This open box keeps an aeroplane's battery warm in air of -70 °C, with a 60 W heater inside and about 75 K to hold. It takes a stack of cells 143 wide, 67 high and 341 long over its tabs, with end plates 330 long, a heater foil 354 long underneath and a thermostat that reaches 177 mm from the middle at one end; outside it must be 164 wide, 380 long and 80 high, because cradles, end caps and a 12 mm lid fit those sizes. Through that same end wall go two 4.5 mm power leads, 55 mm each side of the middle and 29 below the rim, and near the middle two thin looms that arrive with their plugs already on; the stack weighs about 6 kg, and eighteen boxes are needed a year.

With the outside given, the pocket decides the insulation. At 144 × 356 × 68 it clears the stack and the thermostat by about a millimetre, and leaves foam walls of 10 at the sides, 12 at the ends and 12 in the floor. With the still air outside, I estimate a loss near 25 W, less than half of the heater's power.

The tub is milled from a foam block. Eighteen a year don't justify a foaming tool, and one solid piece has no seams to leak heat. The pocket's corners have a radius of 10, so a stout cutter reaches the floor. The end plates stop short of them.

The power leads pass through 8 mm holes. The looms can't be threaded with plugs on, so they lie in an open notch in the rim, 16 wide and 9 deep, which the lid then closes.

The model, in FreeCAD:

```python
"""Pack tub. The leads of the cell taps and the heater, with their plugs on, are laid in the notch before the lid goes on."""

import FreeCAD as App
import Part
from FreeCAD import Vector

SIDES = (-1, 1)  # left, right
TUB = (164, 380, 80)
POCKET = (144, 356, 68)
POCKET_CORNER = 10
LID = 12
PACK_LEAD_HOLE, TUB_NOTCH = 8, (16, 9)
CELL_PADS = 55
CELL_PADS_Y = 5
TUB_TOP = (TUB[2] - LID) / 2  # from the middle of the closed box
PACK_LEADS = [(side * CELL_PADS, CELL_PADS_Y) for side in SIDES]  # minus, plus

tub = Part.makeBox(*TUB, Vector(-TUB[0] / 2, -TUB[1] / 2, TUB_TOP - TUB[2]))

pocket = Part.makeBox(*POCKET, Vector(-POCKET[0] / 2, -POCKET[1] / 2, TUB_TOP - POCKET[2]))
upright_edges = [e for e in pocket.Edges if e.BoundBox.ZLength > POCKET[2] / 2]
pocket = pocket.makeFillet(POCKET_CORNER, upright_edges)
tub = tub.cut(pocket)

wall_cut = TUB[1] - POCKET[1]
notch = Part.makeBox(
    TUB_NOTCH[0],
    2 * wall_cut,
    TUB_NOTCH[1],
    Vector(-TUB_NOTCH[0] / 2, -TUB[1] / 2 - wall_cut, TUB_TOP - TUB_NOTCH[1]),
)
tub = tub.cut(notch)

for x, z in PACK_LEADS:
    hole = Part.makeCylinder(
        PACK_LEAD_HOLE / 2,
        2 * wall_cut,
        Vector(x, -TUB[1] / 2 - wall_cut, z),
        Vector(0, 1, 0),
    )
    tub = tub.cut(hole)

result = tub.removeSplitter()
Part.show(result)
```
